The electronics of an underwater vehicle slide into a round pressure housing on a sheet-metal chassis, held at the front by the housing's cap. Design the piece that supports its far end. The load is half of about 1 kg, plus knocks on deck.

The housing is drawn aluminium tube, 130 mm bore, left as drawn, so expect some scatter. The chassis ends in an upright flange 56 mm wide, reaching from 18 mm below the tube's axis to 10 mm above it. The flange has two M5 threads, 16 mm each side of centre and 1 mm above the axis.

The assembly is pushed in and pulled out by hand at each service and must not scratch the bore. The inside is dry. We need 12 a year.

A disc on the end of the chassis supports it whichever way the vehicle rolls, and needs no fixing to the tube. Polypropylene slides on aluminium without marking it, and the load is only about 5 N. The disc is routed from 6 mm sheet.

Its diameter is 128.8 mm in the 130 mm bore. The 0.6 mm gap all round takes up the drawn tube's scatter, so the bore needs no machining along its length. The chassis can drop by no more than that gap.

Two 5.5 mm holes, 32 mm apart and 1 mm above centre, meet the flange's M5 threads. Two 36 mm openings lie above and below the flange, 36 mm from the centre. They leave a rim 10.4 mm wide, so the sliding edge stays whole.

CAD program (OpenSCAD, mm):

```openscad
// Chassis guide. Slides loosely in the tube's bore, which stays as drawn, and carries the chassis's far end.

$fn = 192;

pod_bore = 130;
chassis_y = -18;
guide_t = 6;
flange_holes = [-16, 16];  // across the chassis's flange
flange_reach = 19;         // up from the outside of its bend
clear_m5 = 5.5;
eps = 0.01;

module hole(d) {
    translate([0, 0, -eps])
        cylinder(d = d, h = guide_t + 2 * eps);
}

difference() {
    cylinder(d = pod_bore - 1.2, h = guide_t);

    for (x = flange_holes)
        translate([x, chassis_y + flange_reach, 0])
            hole(clear_m5);

    for (y = [-36, 36])
        translate([0, y, 0])
            hole(36);
}
```
